Under a drone's hub, this piece carries a 0.4 kg battery, 150 x 50 x 28 mm, strapped to its underside by three 25 mm straps at its middle and 62 mm either way along it. From the battery's centre, with x across and y along, it hangs by M3 screws from four spacers at x = ±24 and y = ±41.6 mm, and it also holds a 0.5 kg payload by four pressed-in M3 nuts, with knurled 4.25 mm shanks, at x = ±32 and y = ±32 mm, so that the pack can slide out lengthwise past the payload. A foam pad, 49 x 140 x 4 mm, is glued to the underside and keeps the pack off the screws' heads, which stand 1.65 mm proud. A hard landing multiplies both weights by ten; three are needed a year, and mass counts.

Everything attaches in one plane, so a flat plate is enough: phenolic laminate, 1.5 mm thick, drilled, reamed and routed. Its body is 56 x 160 mm, a little larger than the pack.

The payload nuts lie outside the pack's width, so they sit in rounded ears 12 mm wide, between the straps, which make the tray 76 mm across there. The payload then never loads the straps. On landing each nut takes 0.5 x 98 / 4 = 12 N, 12.5 mm from the nearest spacer. That is 0.15 N m on 4.5 mm³, or 34 MPa, modest for this laminate.

At each strap the edge is cut back 3 mm over 28 mm. The strap there lies against the pack's full 50 mm width and cannot slide along. Four 24 mm windows down the middle save mass. The screw holes are 3.4 mm, and the nuts' holes are 4.2 mm to grip their shanks.

The model, in OpenSCAD:

```openscad
// Battery tray.

$fn = 96;

ARMS = 6;
ARM_STEP = 360 / ARMS;
M3_LOOSE = 3.4;
HUB_BOLTS = [48, 75];  // radii of the hub's bolts; the tray's spacers hang from inner ones
PLATE_T = 1.5;
BATTERY_W = 50;
STRAP_W = 25;
STRAPS = [-62, 0, 62];
TRAY_W = 56;
TRAY_L = 160;
TRAY_CORNER = 2;
TRAY_WINDOW_D = 24;
TRAY_WINDOWS = [-54, -18, 18, 54];
TRAY_ARMS = [1, 2, 4, 5];
TRAY_HOLES = [for (k = TRAY_ARMS) HUB_BOLTS[0] * [cos(ARM_STEP * k), sin(ARM_STEP * k)]];
PAYLOAD_SQUARE = 64;  // four M3 nuts beside the pack and between its straps carry the payload
EAR_W = 12;
PAYLOAD_NUTS = [for (x = [-1, 1], y = [-1, 1]) [x, y] * PAYLOAD_SQUARE / 2];
BROACH_HOLE = 4.2;

module rounded_rectangle(w, l, r) {
    offset(r = r)
        square([w - 2 * r, l - 2 * r], center = true);
}

module slot(length, width) {
    hull()
        for (side = [-1, 1])
            translate([side * (length - width) / 2, 0])
                circle(d = width);
}

// The tray with its payload ears, filleted where they meet
module blank() {
    offset(r = -TRAY_CORNER)
        offset(delta = TRAY_CORNER)
            union() {
                rounded_rectangle(TRAY_W, TRAY_L, TRAY_CORNER);
                for (side = [-1, 1])
                    translate([0, side * PAYLOAD_SQUARE / 2])
                        slot(PAYLOAD_SQUARE + EAR_W, EAR_W);
            }
}

module outline() {
    difference() {
        blank();

        // Strap notches
        for (y = STRAPS, side = [-1, 1])
            translate([side * TRAY_W / 2, y])
                rounded_rectangle(TRAY_W - BATTERY_W, STRAP_W + 3, TRAY_CORNER);

        for (y = TRAY_WINDOWS)
            translate([0, y])
                circle(d = TRAY_WINDOW_D);

        for (p = TRAY_HOLES)
            translate(p)
                circle(d = M3_LOOSE);

        for (p = PAYLOAD_NUTS)
            translate(p)
                circle(d = BROACH_HOLE);
    }
}

linear_extrude(height = PLATE_T)
    outline();
```
